Each tape guide roller in a data drive turns on one of these. Heights are in mm above the seat on the aluminium deck.

- Two 683 bearings, bore 3 mm, 3 mm wide, inner rings 4.3 mm and outer rings 4.4 mm at the gap between them. They sit at 0 to 3 and 13 to 16.
- A wave washer lies on the upper bearing. It is 0.9 mm high when free, has 5 N/mm, and must preload both bearings with 2 N.
- Below the seat, the deck offers a 2.98 mm bore, 7.75 mm deep; a circuit board lies under it.
- A plate passes above at 18.75.
- Tape tension up to 1 N, centred at 8; the roller must not tilt by more than a micrometre there.
- Four in each drive, 80,000 a year.

At 80,000 a year a headed pin is cheapest cold headed from wire. Stainless 304 needs no plating, and the 3 mm shank is ground afterwards, since it has to fit two bearings and press into the deck.

The head replaces a screw and nut. For 2 N the washer must be squeezed by 0.4 mm, so the head's underside stops at 16.5, set by the depth of pressing. The head is 4.2 mm across, so it bears on the washer over the inner ring and stays off the outer one. It is 1 mm thick and ends at 17.5, clear of the plate.

The shank is 24 mm long. That puts 7.5 mm in the deck's bore and stops short of its far side; a 0.3 mm chamfer starts it.

The tape wraps no roller by more than a quarter turn, so the load at 8 mm is at most 2 x 1 x sin 45° = 1.41 N. It reaches the axle through the bearings, 0.71 N each at 1.5 and 14.5 mm. At the upper one the axle bends by 0.71 x 14.5³ / (3 x 193,000 x 3.98) = 0.0009 mm, at the lower one hardly at all. The roller tilts by that much from bearing to bearing, which is within the micrometre, but with little to spare: with the tape wrapped half round, the load would be 2 N and the tilt 0.0013 mm, which is too much.

The model, in OpenSCAD:

```openscad
// Axle. Its head's underside is at z = 0.

$fn = 96;

AXLE_D = 3;
AXLE_L = 24;
AXLE_HEAD = [4.2, 1];  // diameter, height

HEAD_FILLET = 0.3;
TIP_CHAMFER = 0.3;

length = AXLE_L;

module axle_profile() {
    head_r = AXLE_HEAD[0] / 2;
    head_h = AXLE_HEAD[1];

    polygon(concat(
        [
            [0, -length],
            [AXLE_D / 2 - TIP_CHAMFER, -length],
            [AXLE_D / 2, -length + TIP_CHAMFER],
            [AXLE_D / 2, 0],
            [head_r, 0]
        ],
        // rounded top edge of the head
        [for (i = [0 : $fn / 4])
            let (a = 360 * i / $fn)
            [head_r - HEAD_FILLET + HEAD_FILLET * cos(a),
             head_h - HEAD_FILLET + HEAD_FILLET * sin(a)]],
        [[0, head_h]]
    ));
}

rotate_extrude()
    axle_profile();
```
